- This piece closes the cable end of a sealed 53.9 mm thruster pod and comes off for service.
- Datum: this cap's shoulder, at the seam with the motor tube. The tube's end stands 0.2 mm short of it. Inside the tube there is a 51 mm bore for 9 mm, then an M50 x 1 thread. A bearing carrier waits 14 mm in, and this cap must hold it down. Two 48 x 1.5 O-rings seal the joint.
- Three 5 mm plugs on a 17.7 mm radius end 6.4 mm inside the seam. Their wires curl at 7.5 mm radius toward the axis.
- A cable gland passes through on the axis from inside: 16.94 mm body with an O-ring, then a flange, 21 mm round with four flats 19 mm apart and 2 mm thick, that must not turn. Its flange seats 7 mm below the outer face. A 21 mm nut bears on that face.
- A bracket bored 54 mm slides over the cap.
- Sea water at 30 m; 500 needed a year.

The cap has to seal, trap the carrier, leave room for wires and unscrew for service. I turn it from 6061 bar and hard anodise it.

The spigot is 14 mm long, so its end lands on the carrier before the seam shuts. Its two grooves squeeze the O-rings by 20%. Inside, a 44 mm bore runs past the seam and then narrows to 28 mm, which gives the wires room to curl.

The dome rises 15.5 mm from the seam to a 22 mm flat, enough for the 21 mm nut. It stays within 53.9 mm, so the bracket passes. The centre is 7 mm thick with a 17 mm bore for the gland. On its inner side a square pocket, 19.2 mm wide and 1.5 mm deep, holds the flange while the nut is turned.

Two blind 3 mm holes in the side take a pin spanner. They are about 2.6 mm deep and leave nearly 2 mm of wall, so they can't leak.

The model, in CadQuery:

```python
"""Nose cap."""

import math
import cadquery as cq

BREAK = 0.3  # broken edges
POD_D = 53.9
JOINT_M, JOINT_BORE, JOINT_PLAY = 50, 51, 0.06
GROOVE_W = 2.1
GROOVE_DEPTH = 1.2
GROOVE_LAND = 1.2
SPIGOT_L, SPIGOT_BORE, RELIEF_L, SPIGOT_NECK_D = 14, 44, 2, 48.5
GROOVES = [GROOVE_LAND + k * (GROOVE_W + GROOVE_LAND) for k in range(2)]
SEALING_L = GROOVES[-1] + GROOVE_W + GROOVE_LAND
RING_LEAD_L, RING_LEAD_H = 0.8, 0.3  # 20 degree lead-in for the gland's O-ring
NOSE_RIM_R, NOSE_CROWN_R, NOSE_FLAT_D = 12, 36, 22
NOSE_ROOM_L, NOSE_ROOM_D, NOSE_WALL = 5.5, 28, 7
SPANNER_HOLES, SPANNER_HOLE_D, SPANNER_HOLE_Z, SPANNER_HOLE_L = 2, 3, 3, 3  # blind, in the cap's side, for a pin spanner
GLAND_BORE = 17
FLANGE_FLATS = 19
KEY_PLAY, KEY_DEPTH, KEY_CORNER_R = 0.2, 1.5, 4  # a square pocket in the cap holds the flange while the nut is turned
CROWN_Z = -math.sqrt((NOSE_CROWN_R - NOSE_RIM_R) ** 2 - (POD_D / 2 - NOSE_RIM_R) ** 2)
NOSE_L = CROWN_Z + math.sqrt(NOSE_CROWN_R**2 - (NOSE_FLAT_D / 2) ** 2)


def spigot_outline(shoulder, way):
    """The male half of a housing joint as (radius, z), from its shoulder to its end; way is +1 or -1 along z."""
    land, groove = (JOINT_BORE - JOINT_PLAY) / 2, JOINT_BORE / 2 - GROOVE_DEPTH
    neck, crest = SPIGOT_NECK_D / 2, JOINT_M / 2
    points = [(land, 0)]
    for z in GROOVES:
        points += [(land, z), (groove, z), (groove, z + GROOVE_W), (land, z + GROOVE_W)]
    points += [(land, SEALING_L - BREAK), (land - BREAK, SEALING_L), (neck, SEALING_L), (neck, SEALING_L + RELIEF_L), (crest, SEALING_L + RELIEF_L)]
    points += [(crest, SPIGOT_L - (crest - neck)), (neck, SPIGOT_L), (SPIGOT_BORE / 2 + BREAK, SPIGOT_L), (SPIGOT_BORE / 2, SPIGOT_L - BREAK)]
    return [(r, shoulder + way * z) for r, z in points]


def nose_section():
    """z = 0 is the shoulder."""
    pod, bore, seat = POD_D / 2, GLAND_BORE / 2, NOSE_L - NOSE_WALL
    reach = NOSE_CROWN_R / (NOSE_CROWN_R - NOSE_RIM_R)
    knuckle = ((pod - NOSE_RIM_R) * reach, CROWN_Z * (1 - reach))
    return (
        cq.Workplane("XZ")
        .moveTo(pod, BREAK)
        .radiusArc(knuckle, -NOSE_RIM_R)
        .radiusArc((NOSE_FLAT_D / 2, NOSE_L), -NOSE_CROWN_R)
        .polyline(
            [
                (bore + BREAK, NOSE_L),
                (bore, NOSE_L - BREAK),
                (bore, seat + RING_LEAD_L),
                (bore + RING_LEAD_H, seat),
                (bore + RING_LEAD_H, seat - KEY_DEPTH),
                (NOSE_ROOM_D / 2, seat - KEY_DEPTH),
                (SPIGOT_BORE / 2, NOSE_ROOM_L),
                *spigot_outline(0, -1)[::-1],
                (pod - BREAK, 0),
            ],
            includeCurrent=True,
        )
        .close()
    )


nose = nose_section().revolve(360, (0, 0, 0), (0, 1, 0))

key = (
    cq.Workplane("XY", origin=(0, 0, NOSE_L - NOSE_WALL - KEY_DEPTH))
    .box(FLANGE_FLATS + KEY_PLAY, FLANGE_FLATS + KEY_PLAY, KEY_DEPTH, centered=(True, True, False))
    .edges("|Z")
    .fillet(KEY_CORNER_R)
)
nose = nose.cut(key)

spanner_hole = (
    cq.Workplane("YZ", origin=(POD_D / 2 - SPANNER_HOLE_L, 0, SPANNER_HOLE_Z))
    .circle(SPANNER_HOLE_D / 2)
    .extrude(SPANNER_HOLE_L)
)
for k in range(SPANNER_HOLES):
    nose = nose.cut(spanner_hole.rotate((0, 0, 0), (0, 0, 1), 360 * k / SPANNER_HOLES))

result = nose
```
